- Carries spindle, gears and motor of a wet saw, and guards the upper part of a 115 mm blade.
- Datum: spindle axis at the blade's middle; u along the cut, v up, w toward the motor, in mm.
- Front bearing carrier: 38 spigot from w = 11, flange screws M4 at u = ±26.
- Rear spindle bearing: 19 x 6 at w = 37; it takes 46 N of thrust away from the blade.
- Gear: 37 across, w = 24 to 34, in grease.
- Motor axis: (13.0, 22.6); bearing 26 x 8 at w = 37.
- Motor housing: spigot 80 x 3 at w = 56; M5 screws on radius 49 at 110°, 180° and 322°. Its fan blows toward the case.
- Hanger: flat face at w = 14, M6 screws at (-85, 55), (-45, 82), (30, 82).
- On the front at w = -8, with M4 screws: guard cover at (-75, 14), (-8, 78); splash flap at (86, 39), (78, -8).
- Earth stud: M4, through the guard's floor at (62, 70).
- Workpieces pass 22 below the spindle.
- Peak tooth force 125 N.
- 2,000 a year.

Guard, gear room and three bearing positions must hold one alignment, so they are one piece. Die-cast A380 gives this shape with 3 mm walls, which boring thins to 1.7 mm under the gear, and 2,000 a year carries the die. Faces have 1 to 5° of draft along the spindle, the direction in which the die opens.

Drafted holes can't seat bearings. The 38, 19 and 26 mm seats and the 80 mm register are bored after casting, from both sides, and the M4, M5 and M6 threads are cut then too.

The floor of the 19 mm seat is relieved by 15.5 x 0.5 mm, so thrust passes through the outer ring only.

The underside stops 21 mm below the spindle, 1 mm above the work. That forces the fan drum down to 87 mm across. Five slots, 5 mm wide, let the motor's air out of the drum behind the guard, and the lowest also drains it.

CAD program (build123d, mm):

```python
"""Gear case."""

from functools import cache
from math import cos, radians, sin, tan
from build123d import *

Z = Vector(0, 0, 1)
BOTH = (-1, 1)
CLEAR = {3: 3.4, 4: 4.5, 5: 5.5, 6: 6.6, 8: 9, 10: 11, 12: 13}
CORE = {3: 2.5, 4: 3.3, 5: 4.2, 6: 5, 8: 6.8, 12: 10.2}
MODULE = 1
PINION_TEETH = 16
GEAR_TEETH = 33
HELIX = 20
MESH_ANGLE = 60
PITCH_MODULE = MODULE / cos(radians(HELIX))
CENTRES = PITCH_MODULE * (PINION_TEETH + GEAR_TEETH) / 2
MOTOR_AT = (CENTRES * cos(radians(MESH_ANGLE)), CENTRES * sin(radians(MESH_ANGLE)))
GUARD_FRONT, GUARD_FLOOR, GUARD_BACK, CUP_TOP, CASE_END, CAST_WALL = -8, 11, 14, 39.5, 56, 3
BELLY, DRUM_D, CUP_D = 21, 87, 45  # only the blade hangs lower under the spindle than the belly, so a 30 slab passes
GUARD_SIDE = [(-95, -17, 1.5), (-42, -17, 8), (-30, -BELLY, 8), (36, -BELLY, 8), (48, -17, 8), (102, -17, 1.5), (111, 36, 60), (72, 91, 55), (-95, 91, 18)]
BLADE_ROOM = [(-70, -40), (62, -40), (62, 30, 50), (25, 74, 50), (-52, 74, 12), (-70, 45, 30)]
GUARD_WINDOW, GUARD_RIB = [(-14, 61, 3), (-14, 70, 3), (-49, 70, 9), (-66, 42, 5), (-58, 31, 4), (-38, 53, 40)], (-94, -54, 66, 70)
VENT_ANGLES, VENT_W = (280, 293, 306, 338, 351), 5  # the fan blows out under its drum, behind the guard; the lowest slot drains it
CASE_EARTH_AT = (62, 70)
COVER_BOSSES, FLAP_BOSSES, HANGER_BOSSES = ((-75, 14), (-8, 78)), ((86, 39), (78, -8)), ((-85, 55), (-45, 82), (30, 82))
BOX_BORE = 38
BOX_LEAD_IN = 0.6
BOX_SCREW = 26
TAIL_BEARING_Z = 37
LUGS = [(49 * cos(radians(a)), 49 * sin(radians(a))) for a in (110, 180, 322)]
REGISTER_D = 80
REGISTER_H = 3
GUARD_TAP, LUG_TAP, HANGER_THREAD = (4, 9, 11), (5, 12, 14.5), 10
BOX_SEAT, TAIL_SEAT = ((0, 0, GUARD_FLOOR), BOX_BORE, 11.5), ((0, 0, TAIL_BEARING_Z - 2), 18.99, 8.2)  # bearing 626
TAIL_RELIEF = ((0, 0, TAIL_SEAT[0][2] + TAIL_SEAT[2]), 15.5, 0.5)  # the seat's floor takes the gear's thrust from the outer ring only
GEAR_ROOM = ((0, 0, 22), 37.8, 13)
FAN_SEAT, REGISTER = ((*MOTOR_AT, TAIL_BEARING_Z + 10), 25.98, -10), ((*MOTOR_AT, CASE_END), REGISTER_D, -REGISTER_H - 0.5)  # bearing 629


def place(at, z=Z, x=None):
    return Location(Plane(origin=at, x_dir=x, z_dir=z))


def outline(*corners):
    """A polygon whose corners (x, y, radius) are rounded."""
    area = sum(a[0] * b[1] - a[1] * b[0] for a, b in zip(corners, corners[1:] + corners[:1]))
    with BuildSketch() as sketch:
        Polygon(*[c[:2] for c in (corners if area > 0 else corners[::-1])], align=None)
        for x, y, radius in (c for c in corners if len(c) == 3):
            fillet(sketch.vertices().sort_by_distance((x, y, 0))[0], radius)
    return sketch.sketch


def discs(d, *centres):
    with BuildSketch() as sketch:
        with Locations(*(centres or [(0, 0)])):
            Circle(d / 2)
    return sketch.sketch


def oblong(x0, x1, y0, y1, radius=None):
    return outline(*[(x, y, radius) if radius else (x, y) for x, y in ((x0, y0), (x1, y0), (x1, y1), (x0, y1))])


def level(z):
    return Plane.XY.offset(z)


def turned(section):
    with BuildPart() as part:
        revolve(Plane.XZ * outline(*section), Axis.Z)
    return part.part


def blind_tap(d, thread, drill):
    """What a drill and a tap take out, from z = 0 down."""
    core = CORE[d] / 2
    return turned([(0, 0), (d / 2, 0), (d / 2, -thread), (core, -thread), (core, -drill), (0, -drill - core * tan(radians(31)))])


@cache
def gear_pocket():
    """The gear's room and the hollows of the screw bosses, cored from the blade's side."""
    with BuildPart() as room:
        add(turned([(0, GUARD_FLOOR), (18.7, GUARD_FLOOR), (17.6, 35), (9.2, 35), (8.9, 43), (0, 43)]))
        extrude(level(GUARD_FLOOR) * discs(6, *case_lugs()), 27.5, taper=1.8)
    return room.part


@cache
def gear_case_casting():
    with BuildPart() as part:
        extrude(level(GUARD_BACK) * outline(*GUARD_SIDE), GUARD_FRONT - GUARD_BACK, taper=1.5)
        inside = [(GUARD_SIDE[0][0], -40), (98, -40), *GUARD_SIDE[6:]]
        with BuildPart(mode=Mode.SUBTRACT):  # spray channel, round the blade's rib and the bosses
            extrude(level(GUARD_FRONT) * offset_outline(inside, -CAST_WALL), GUARD_FLOOR - GUARD_FRONT, taper=2.5)
            extrude(level(GUARD_FLOOR) * offset_outline(BLADE_ROOM, CAST_WALL), GUARD_FRONT - GUARD_FLOOR, taper=2.5, mode=Mode.SUBTRACT)
            extrude(level(GUARD_FLOOR) * discs(9.6, *COVER_BOSSES, *FLAP_BOSSES), GUARD_FRONT - GUARD_FLOOR, taper=2.5, mode=Mode.SUBTRACT)
            extrude(level(GUARD_FLOOR) * discs(16, *HANGER_BOSSES), -7, taper=3, mode=Mode.SUBTRACT)
            extrude(level(GUARD_FLOOR) * oblong(*GUARD_RIB), GUARD_FRONT - GUARD_FLOOR, taper=2.5, mode=Mode.SUBTRACT)
        extrude(level(GUARD_FRONT) * outline(*BLADE_ROOM), GUARD_FLOOR - GUARD_FRONT, taper=2.5, mode=Mode.SUBTRACT)
        extrude(level(GUARD_FLOOR) * outline(*GUARD_WINDOW), CAST_WALL, taper=5, mode=Mode.SUBTRACT)
        extrude(level(GUARD_FLOOR) * discs(CLEAR[4] + 0.5, CASE_EARTH_AT), CAST_WALL, taper=5, mode=Mode.SUBTRACT)
        extrude(level(GUARD_BACK - HANGER_THREAD) * discs(4.4, *HANGER_BOSSES), 7, taper=2.5, mode=Mode.SUBTRACT)
        # fan drum with its three screw bosses
        extrude(level(GUARD_BACK) * discs(DRUM_D, MOTOR_AT), CASE_END - GUARD_BACK, taper=1)
        for lug in LUGS:
            boss = outline((40, -5.5), (54.5, -5.5, 5.4), (54.5, 5.5, 5.4), (40, 5.5))
            extrude(place((*MOTOR_AT, GUARD_BACK), Z, lug) * boss, CASE_END - GUARD_BACK, taper=1)
        extrude(level(CASE_END) * discs(3.8, *case_lugs()), -12, taper=2.5, mode=Mode.SUBTRACT)
        # gear cup and bearing bosses, and the air's way past them
        with BuildSketch(level(GUARD_BACK)):
            Circle(CUP_D / 2)
            add(oblong(-CUP_D, CUP_D, -CUP_D, -BELLY), mode=Mode.SUBTRACT)
        extrude(amount=CUP_TOP - GUARD_BACK, taper=1)
        extrude(level(CASE_END) * discs(REGISTER_D - 0.6, MOTOR_AT), CUP_TOP - CASE_END, taper=1.5, mode=Mode.SUBTRACT)
        with BuildSketch(level(CUP_TOP)) as air:
            add(discs(REGISTER_D - 1.5, MOTOR_AT))
            add([discs(CUP_D - 1.5), discs(32, MOTOR_AT)], mode=Mode.SUBTRACT)
            fillet(air.vertices().filter_by(lambda v: Vector(v).length < 23).sort_by_distance(MOTOR_AT)[-2:], 1.6)
        extrude(amount=GUARD_BACK - CUP_TOP, taper=1.5, mode=Mode.SUBTRACT)
        for angle in VENT_ANGLES:
            slot = Pos(*MOTOR_AT, CASE_END) * Rot(0, 0, angle) * oblong(REGISTER_D / 2 - 4, DRUM_D / 2 + 2, -VENT_W / 2, VENT_W / 2)
            extrude(slot, GUARD_BACK - CASE_END, taper=1.5, mode=Mode.SUBTRACT)
        extrude(level(CUP_TOP) * discs(23.5), 6, taper=3)
        extrude(level(CUP_TOP) * discs(31.8, MOTOR_AT), 6, taper=2)
        extrude(level(GUARD_BACK) * discs(10, (-BOX_SCREW, 0), (BOX_SCREW, 0)), 12, taper=3)
        add(gear_pocket(), mode=Mode.SUBTRACT)
        add(Pos(*MOTOR_AT) * turned([(0, 17), (10.2, 17), (11, 37.5), (12.4, 37.5), (12.7, 46.5), (0, 46.5)]), mode=Mode.SUBTRACT)
    return part.part


def offset_outline(corners, amount):
    with BuildSketch() as sketch:
        add(outline(*corners))
        offset(amount=amount)
    return sketch.sketch


def case_lugs():
    return [(MOTOR_AT[0] + x, MOTOR_AT[1] + y) for x, y in LUGS]


small_hole, lug_hole = blind_tap(*GUARD_TAP), blind_tap(*LUG_TAP)
with BuildPart() as part:
    add(gear_case_casting())
    for at, d, depth in (BOX_SEAT, GEAR_ROOM, TAIL_SEAT, TAIL_RELIEF, FAN_SEAT, REGISTER):
        extrude(Pos(at) * discs(d), depth, mode=Mode.SUBTRACT)
    extrude(level(GUARD_FLOOR) * discs(BOX_BORE + 2 * BOX_LEAD_IN), BOX_LEAD_IN, taper=45, mode=Mode.SUBTRACT)  # leads the O-ring in
    with Locations([place((*at, GUARD_FRONT), -Z) for at in COVER_BOSSES + FLAP_BOSSES] + [place((side * BOX_SCREW, 0, GUARD_FLOOR), -Z) for side in BOTH]):
        add(small_hole, mode=Mode.SUBTRACT)
    with Locations([(*at, CASE_END) for at in case_lugs()]):
        add(lug_hole, mode=Mode.SUBTRACT)
    extrude(level(GUARD_BACK) * discs(6, *HANGER_BOSSES), -HANGER_THREAD, mode=Mode.SUBTRACT)

result = part.part
```
